This part holds one corner of a solar panel above a robot's beam. Look from the panel's middle toward its end: x runs right from the beam's centre, z up; depth runs inward from the panel's end (mm).

- Beam side at x −50: two M5 rivet nuts at z 145 and 175, depth 20, their heads 1 mm proud.
- Panel underside at z 260: M5 inserts at x −100 and −178, depth 20.
- A battery box begins at depth 36; stay short of it.
- The part must not show beyond the panel's end.
- Wind lifts this corner with 110 N, at worst all on the outer insert.
- The panel comes off, from below, whenever a box is serviced.
- Outdoors, full sun.
- 3,000 a year.

The two mounting faces stand at right angles, and both run inward from the panel's end. An upright web with two flanges folded the same way joins them, with no weld: 3 mm 5052-H32, laser cut and bent twice.

The web stands 1 mm inside the panel's end. Its flanges reach a depth of 29 mm, 7 mm short of the battery box. The side flange is 50 mm tall and bears on the rivet nuts' heads at x −51. The top flange runs from x −86 to −192 under both inserts. All four holes are 5.8 mm, which gives the M5 screws play to line up.

The weakest place is the upright above the side flange, where the web is a bare strip 18 mm wide. With 110 N on the outer insert, 112 mm from the strip's middle, 12.3 N·m / 162 mm³ = 76 MPa. The load lies 17.5 mm off the sheet's middle, which adds up to 1,925 / 27 = 71 MPa; 5052-H32 yields at about 190 MPa.

The part in CadQuery (millimetres):

```python
"""Right bracket."""

import math

import cadquery as cq

BEND_R = 3
BEAM_W = 100
BEAM_Z = 160
PANEL_T = 25
PANEL_TOP = 285
BRACKET_T, BRACKET_X, BRACKET_REACH, BRACKET_WEB, BRACKET_LEG, BRACKET_HOLE = 3, BEAM_W / 2 + 1, 192, 24, 22, 13
BRACKET_SIDE_ZS, BRACKET_TOP_XS = (145, 175), (100, 178)


def leg(root, width, holes, r=5):
    """A bend and its leg, drawn in section on root (x away from the web, y up the leg) and centred across it."""
    reach, c = BEND_R + BRACKET_T, math.sqrt(0.5)
    body = (
        cq.Workplane(root)
        .threePointArc((reach * c, reach * (1 - c)), (reach, reach))
        .lineTo(reach, reach + BRACKET_LEG)
        .lineTo(BEND_R, reach + BRACKET_LEG)
        .lineTo(BEND_R, reach)
        .threePointArc((BEND_R * c, reach - BEND_R * c), (0, BRACKET_T))
        .close()
        .extrude(width / 2, both=True)
        .edges(">Z")
        .edges(cq.selectors.ParallelDirSelector(root.xDir))
        .fillet(r)
    )
    drills = (
        cq.Workplane(cq.Plane(root.origin, root.yDir, root.xDir))
        .pushPoints([(reach + BRACKET_HOLE, across) for across in holes])
        .circle(2.9)
        .extrude(2 * reach)
    )
    return body.cut(drills)


def make_left_bracket():
    """The right bracket's mirror image. y is the brief's z (up); z = 0 is the web's face toward the panel's end, at depth 1."""
    reach, top = BEND_R + BRACKET_T, PANEL_TOP - PANEL_T
    x0, x1, z0, z1, arm = BRACKET_X + reach, BRACKET_X + BRACKET_WEB, BEAM_Z - 25, top - reach, BRACKET_TOP_XS[0] - 14
    middle = (arm + BRACKET_REACH) / 2
    web = (
        cq.Workplane("XY")
        .polyline([(x0, z0), (x1, z0), (x1, top - BRACKET_WEB), (BRACKET_REACH, top - BRACKET_WEB + 4), (BRACKET_REACH, z1), (x0, z1)])
        .close()
        .extrude(BRACKET_T)
        .edges("|Z")
        .edges(cq.selectors.BoxSelector((x0 + 1, z0 - 1, -1), (BRACKET_REACH + 1, z1 - 1, BRACKET_T + 1)))
        .fillet(8)
    )
    side = leg(cq.Plane((x0, BEAM_Z, 0), (-1, 0, 0), (0, 1, 0)), 50, [z - BEAM_Z for z in BRACKET_SIDE_ZS])
    shelf = leg(cq.Plane((middle, z1, 0), (0, 1, 0), (1, 0, 0)), BRACKET_REACH - arm, [x - middle for x in BRACKET_TOP_XS])
    return web.union(side).union(shelf)


result = make_left_bracket().mirror("YZ")
```
